For large pipes, a sewer robot gets an extra wheel screwed outside each of its four corner wheels, and this piece sets the two apart and keeps them concentric. Measured outward from the robot's middle plane, the inner hub has a 36 mm recess with its floor at 72.5 mm and its face at 74, and the outer hub a matching recess with its face at 79 and its floor at 80.5; three M5 screws on a 27.5 mm circle pass from the outer hub into the inner one. Between them an 18 mm washer, with the axle's screw flush in it, stands out to 76.5 on the axis; the joint passes up to 5 N m, gets wet with sewage, is undone at the roadside, and is needed 800 times a year.

Two recesses 8 mm apart at their floors ask for a plain ring that enters both. It is turned from stainless 316, which stands the sewage and repeated handling, then drilled for the screws.

The outside is 35.94 mm, a 0.06 mm slip in each recess, so the wheels run true and still part by hand. Both outer edges have 0.4 mm chamfers to lead them in.

The 19 mm bore clears the washer by 0.5 mm all round. It also leaves the 5.5 mm screw holes about 1.5 mm of metal on either side.

Torque passes by friction between the clamped faces. With 3 kN from each screw and friction of 0.15, 9,000 × 0.15 × 13.75 mm gives 19 N m, over three times the 5 N m asked, so the ring needs no key.

The part in CadQuery (millimetres):

```python
"""Wheel spacer."""

import math
import cadquery as cq

CLEARANCE = {1.6: 1.8, 2: 2.4, 2.5: 2.9, 3: 3.4, 4: 4.5, 5: 5.5}  # ISO 273 medium
LEAD = 0.4  # lead-in of bores and spigots
SLIP = 0.06  # play of a pilot, taken off the shaft
FLANGE_X = 74
SPACER_X = 79
SPACER_D, SPACER_BORE, SPACER_PCD, REGISTER = 36, 19, 27.5, 1.5  # an extension wheel is screwed to the wheel inside it, over a spacer that is let into both
SPACER_SCREWS = [(SPACER_PCD / 2 * math.cos(math.radians(a)), SPACER_PCD / 2 * math.sin(math.radians(a))) for a in (30, 150, 270)]
HUB_SEAT, LARGE_SEAT = FLANGE_X - REGISTER, SPACER_X + REGISTER

spacer = (
    cq.Workplane("XY", origin=(0, 0, HUB_SEAT))
    .circle((SPACER_D - SLIP) / 2)
    .extrude(LARGE_SEAT - HUB_SEAT)
    .edges("%CIRCLE")
    .chamfer(LEAD)
    .faces(">Z")
    .workplane(origin=(0, 0, LARGE_SEAT))
    .hole(SPACER_BORE)
    .pushPoints(SPACER_SCREWS)
    .hole(CLEARANCE[5])
)

result = spacer
```
